- The running surface of a rover wheel for gravel. As the rover levels itself, the wheel leans up to about 27° against the ground, and its middle must stay at the same height.
- Places count outboard from the wheel's middle plane.
- Hub: a 120 mm pilot and six M6 threads on a 134 mm circle. The rim seats at 82, on a thin drum that is clamped under it.
- The drum's lip is welded to the rim's inboard edge, 148 mm from the axis and 85 inboard.
- Grip pieces, 9 high, are welded all over the tread. Over them the wheel may measure 370.
- A dust cap, 304 across, covers the outboard side; its six 3.5 mm tapping screws lie on a 280 mm circle.
- Up to 930 N on one wheel, on stones.
- Six are needed a year.

A wheel that leans without raising or lowering its middle has to be part of a sphere. I take an outside radius of 171, which with the grip pieces makes 360 across. The zone runs from about 28° outboard to 30° inboard, just beyond the 27° of lean.

Spinning suits six round shells: one mandrel makes them all. The mouth is narrower than the middle, so the mandrel must be split to come out. 5052-H32 spins well, with annealing between the stages, and welds without needing heat treatment afterwards.

The sheet is 3 mm throughout. A 6 mm inside radius leads from the tread into a flat outboard face, which seats on the drum and hub. That face has a 120.2 hole for the pilot, six 6.6 holes for the wheel screws and six 2.7 pilot holes for the cap. How it stands up to sharp stones is still to be tested.

The part in build123d (millimetres):

```python
"""Rim. z = 0 is the inside of its flat face, 82 outboard of the wheel's middle plane, and z runs inboard."""

import math
from build123d import *

RIM_R = 171
RIM_T = 3
RIM_FACE = 85
RIM_EDGE = 30
CAP_SCREW_R = 140
WHEEL_PILOT, WHEEL_BOLT_R, WHEEL_BOLTS = 120, 67, 6
CLEAR = {3: 3.4, 4: 4.5, 5: 5.5, 6: 6.6, 8: 9, 10: 11}
TAPPING_PILOT = 2.7
Z = Vector(0, 0, 1)
DOWN = (Align.CENTER, Align.CENTER, Align.MAX)


def sin(degrees):
    return math.sin(math.radians(degrees))


def cos(degrees):
    return math.cos(math.radians(degrees))


def polar(r, degrees, centre=(0, 0)):
    return (centre[0] + r * cos(degrees), centre[1] + r * sin(degrees))


def circle_of(r, count=4, start=45):
    return [polar(r, start + k * 360 / count) for k in range(count)]


def upward(wire):
    face = Face(wire)
    return face if face.normal_at().Z > 0 else -face


def strip(line, t):
    """The section of sheet that lies to the right of a line."""
    ends = [(line.position_at(u), line.tangent_at(u).cross(Z) * t) for u in (0, 1)]
    other = []
    for edge in line.order_edges():
        a, m, b = [edge.position_at(u) + edge.tangent_at(u).cross(Z) * t for u in (0, 0.5, 1)]
        other.append(Edge.make_line(a, b) if edge.geom_type == GeomType.LINE else Edge.make_three_point_arc(a, m, b))
    return upward(Wire([*line.edges(), *other, *[Edge.make_line(p, p + d) for p, d in ends]]))


def bore(d, depth):
    Cylinder(d / 2, depth, align=DOWN, mode=Mode.SUBTRACT)


def holes(points, z, d, depth):
    with Locations(*[(x, y, z) for x, y in points]):
        bore(d, depth)


def rim_line():
    """Inside of the rim, from its flat outboard face to the open side."""
    corner, inside, depth = 2 * RIM_T, RIM_R - RIM_T, RIM_FACE - RIM_T
    latitude = math.degrees(math.asin((depth - corner) / (inside - corner)))
    flat_end = (inside - corner) * cos(latitude)
    with BuildLine() as line:
        face = Line((WHEEL_PILOT / 2 + 0.1, 0), (flat_end, 0))
        shoulder = JernArc(face @ 1, face % 1, corner, 90 - latitude)
        JernArc(shoulder @ 1, shoulder % 1, inside, latitude + RIM_EDGE)
    return line.wire()


with BuildPart() as rim:
    revolve(Plane.XZ * strip(rim_line(), RIM_T), Axis.Z)
    holes(circle_of(WHEEL_BOLT_R, WHEEL_BOLTS, 0), 0, CLEAR[6], RIM_T)
    holes(circle_of(CAP_SCREW_R, WHEEL_BOLTS, 0), 0, TAPPING_PILOT, RIM_T)

result = rim.part
```
